Design the support between an arm tube and the motor controller above it. Measure from the tube's axis, at the centre of a 25 mm cable hole in the tube's top.

- Tube: 50 mm outside; the part can be slid on from its end.
- Above: a 1.5 mm plate, 56 mm wide, with its underside 27 mm over the axis. It is clamped to the tube elsewhere, so your part need not grip.
- Controller: 265 g, on the plate. Its four M3 screws stand at ±27 mm along and ±23.5 mm across, and reach 7.5 mm below the plate.
- Leads: two of 6.5 mm and one of 3.5 mm go from tube to controller in a rubber bush 25 mm outside and 10 mm long, and should be hidden.

Landings reach 3 g. Rain and vibration. 360 a year.

The controller puts only 0.265 x 9.81 x 3 = 8 N on this part, so it is shaped round the tube, the screws and the leads. It is milled from 6061 as a closed ring with a 50.15 mm bore; the plate above keeps it in place, so it needs no slit or pinch screw.

The top is 70 mm long, which leaves 8 mm beyond the screws. Below, the ends taper to 43 mm, where nothing is fastened. The screws sit over the tube's shoulders, where there is about 18 mm of metal, enough for 9 mm of M3 thread. On the centre line only 1.9 mm remains above the tube, and a 25 mm hole there takes the bush. Two slots, 20 x 7 mm, lighten each side.

The part in CadQuery (millimetres):

```python
"""ESC bracket. Sits on the tube under the controller, and hides the way of its leads."""

import math
import cadquery as cq

TUBE_D = 50
TUBE_PLAY = 0.15
LEAD_IN = 0.5
PITCH = {3: 0.5, 4: 0.7, 5: 0.8, 6: 1, 8: 1.25, 12: 0.75}
POD_Z = 27
POD_W = 72
POD_TAIL_W = 56
BRACKET_TOP_L = 70
BRACKET_FOOT_L = 43
BRACKET_DROP = 3
BRACKET_SLOT_X = 8
ESC_SCREW = (27, 23.5)
ESC_THREAD_L = 9
CABLE_HOLE_D = 25


def four(x, y):
    return [(a * x, b * y) for a in (-1, 1) for b in (-1, 1)]


def mirrored(half):
    """Closes the corners of a right half with those of the left."""
    return [*half, *[(-c[0], *c[1:]) for c in half[::-1] if c[0]]]


def tapped(d, depth):
    """A blind thread down from z = 0, with its core hole and the drill's point."""
    core, floor = (d - PITCH[d]) / 2, -depth - 2 * PITCH[d]
    return (
        cq.Workplane("XZ")
        .polyline([(0, 0), (0, floor - core * math.tan(math.radians(20))), (core, floor), (core, -depth), (d / 2, -depth), (d / 2, 0)])
        .close()
        .revolve(360, (0, 0), (0, 1))
    )


half, low = POD_TAIL_W / 2, -POD_TAIL_W / 2 - BRACKET_DROP

body = (
    cq.Workplane("YZ")
    .moveTo(-half, POD_Z)
    .lineTo(-half, -BRACKET_DROP)
    .threePointArc((0, low), (half, -BRACKET_DROP))
    .lineTo(half, POD_Z)
    .close()
    .moveTo(0, 0)
    .circle((TUBE_D + TUBE_PLAY) / 2)
    .extrude(BRACKET_TOP_L / 2, both=True)
    .faces("|X")
    .edges(cq.selectors.RadiusNthSelector(0))
    .chamfer(LEAD_IN)
)

side = (
    cq.Workplane("XZ")
    .polyline(mirrored([(BRACKET_FOOT_L / 2, low), (BRACKET_TOP_L / 2, POD_Z - 10), (BRACKET_TOP_L / 2, POD_Z)]))
    .close()
    .pushPoints([(-BRACKET_SLOT_X, 0), (BRACKET_SLOT_X, 0)])
    .slot2D(20, 7, 90)
    .extrude(POD_W, both=True)
)

cable_hole = cq.Workplane("XY").circle(CABLE_HOLE_D / 2).extrude(POD_Z)

thread = tapped(3, ESC_THREAD_L).val()
threads = (
    cq.Workplane("XY", origin=(0, 0, POD_Z))
    .pushPoints(four(*ESC_SCREW))
    .eachpoint(lambda loc: thread.moved(loc), useLocalCoordinates=True)
)

result = body.intersect(side).cut(cable_hole).cut(threads)
```
